Each rear wheel of a field gantry is driven by a rubber roller on a gearmotor, and this bracket lets the motor rock so that a spring can press the roller on the rim. Datum: the roller axis, x along the leg, y across it, z outward from the pivot's seat. The pivot is an M8 stud with a 13 mm lock nut at x -14, y 31. The spring's 1.2 mm wire hooks on at x -22.5, y -30, about 35 mm out. The gearbox fills x ±16, y -31 to 15, and 25 mm inward from its mounting face at z 34; its M3 threads are at x ±9, y 9 and -24, and a 10 mm shaft boss stands on the datum axis. The rim begins at z 41.7. The spring pulls 37 N and the roller presses with up to 76 N. On the other side of the machine every x changes sign. Two a year, outdoors, near soil.

The pivot's seat and the motor's face are parallel and 34 mm apart, with the gearbox between them. A Z-shaped bracket joins them with two bends: 2 mm S355 sheet, laser-cut, folded at 2 mm inside radius and zinc plated against damp soil.

The web stands at y 17, which leaves 2 mm beside the gearbox and enough room on its other side for the pivot's lock nut. The motor flange's outer face is at z 36, so even the M3 screw heads stay clear of the rim.

Left and right need mirrored positions. I cut the pivot hole and the spring hole in pairs, at ±14 and ±22.5 mm, so one blank and one folding job serve both sides; the lower hole of each pair is used. The width of 52 mm leaves 2 mm of steel beside the 3 mm spring holes. A 12 mm hole clears the motor's shaft boss.

The model, in build123d:

```python
"""Motor bracket. A rocker that serves either side: the lower hole of each pair takes the pivot and the spring."""

from build123d import *

LEFT, RIGHT = SIDES = (-1, 1)
STEEL, BEND_R = 2, 2
BRACKET_WIDTH, BRACKET_RISE, BRACKET_WEB, BRACKET_TOE, BRACKET_HEEL, SHAFT_HOLE = 52, 34, 17, -35, 44, 12
ROCKER_PIVOT = (14, 31)  # near the tangent of the roller's contact, so that driving either way changes its pressure only a little
SHOULDER_THREAD = 8
HOOK_AT = (22.5, -30)
HOOK_HOLE = 3
GEARBOX_HOLES, GEARBOX_SHAFT_X = (33, 18), 7.5  # JGY-370 worm gearmotor face
CLEARANCE = {2.2: 2.4, 2.9: 3.2, 3: 3.4, 4: 4.5, 4.2: 4.5, 5: 5.5, 6: 6.6, 8: 8.4, 10: 10.5}
GEARBOX_TAPS = [(GEARBOX_SHAFT_X + i * GEARBOX_HOLES[0] / 2, j * GEARBOX_HOLES[1] / 2) for i in SIDES for j in SIDES]


def motor_face_holes():
    with BuildSketch() as holes:
        Circle(SHAFT_HOLE / 2)
        with Locations([(y, -x) for x, y in GEARBOX_TAPS]):
            Circle(CLEARANCE[3] / 2)
        with Locations([(side * HOOK_AT[0], HOOK_AT[1]) for side in SIDES]):
            Circle(HOOK_HOLE / 2)
    return holes.sketch


top, back = BRACKET_RISE + STEEL, BRACKET_WEB + STEEL
inner, outer = [(back, STEEL), (BRACKET_WEB, BRACKET_RISE)], [(BRACKET_WEB, 0), (back, top)]
with BuildPart() as part:
    with BuildSketch(Plane.YZ) as section:
        Polygon(outer[0], (BRACKET_HEEL, 0), (BRACKET_HEEL, STEEL), inner[0], outer[1], (BRACKET_TOE, top), (BRACKET_TOE, BRACKET_RISE), inner[1], align=None)
        for corners, radius in ((outer, BEND_R + STEEL), (inner, BEND_R)):
            fillet([section.vertices().sort_by_distance(corner)[0] for corner in corners], radius)
    extrude(amount=BRACKET_WIDTH / 2, both=True)
    with BuildSketch():
        add(motor_face_holes())
        with Locations([(side * ROCKER_PIVOT[0], ROCKER_PIVOT[1]) for side in SIDES]):
            Circle(CLEARANCE[SHOULDER_THREAD] / 2)
    extrude(amount=top, mode=Mode.SUBTRACT)

result = part.part
```
